Two M3 screws run up through a quadcopter's boom and hold the motor on top of it. The boom is a square aluminium tube, 10 mm outside with a 0.8 mm wall, and empty at this point. The screws stand 16 mm apart on its centreline, and their heads are 5.5 mm across. The motor pulls upward with 8.5 N and shakes. Please design the part under the tube that lets us tighten these screws properly without denting it. It should add no width to the boom. Eight a year.

A 5.5 mm head set straight on the tube would press on the middle of a 0.8 mm wall, between side walls that stand 8.4 mm apart. The wall would dish and the screw would lose its tension. The pull has to reach the side walls.

So the part is a flat bar as wide as the tube, 10 mm, which rests on both side walls and adds no width. I make it 2 mm thick, laser-cut from 6061 aluminium and anodised. Two 3.4 mm holes stand 16 mm apart. A length of 26 mm leaves 3.3 mm of metal beyond each hole, and one bar serves both screws, so neither can turn a washer askew. The corners are rounded by 2 mm.

The part in FreeCAD (millimetres):

```python
"""Motor clamp. Under the boom, it leads the motor screws' pull into the tube's side walls."""

import FreeCAD as App
import Part
from FreeCAD import Vector

M3_CLEAR = 3.4
BOOM = 10
MOTOR_HOLES = (16, 19)  # M3 cross of a 2212 motor
CLAMP_L, CLAMP_T = 26, 2


def motor_holes():
    return [(s * MOTOR_HOLES[0] / 2, 0) for s in (-1, 1)] + [(0, s * MOTOR_HOLES[1] / 2) for s in (-1, 1)]


clamp = Part.makeBox(CLAMP_L, BOOM, CLAMP_T, Vector(-CLAMP_L / 2, -BOOM / 2, 0))
corners = [e for e in clamp.Edges if e.BoundBox.ZLength > CLAMP_T / 2]
clamp = clamp.makeFillet(2, corners)
for x, y in motor_holes()[:2]:
    clamp = clamp.cut(Part.makeCylinder(M3_CLEAR / 2, CLAMP_T + 2, Vector(x, y, -1)))

result = clamp
Part.show(result)
```
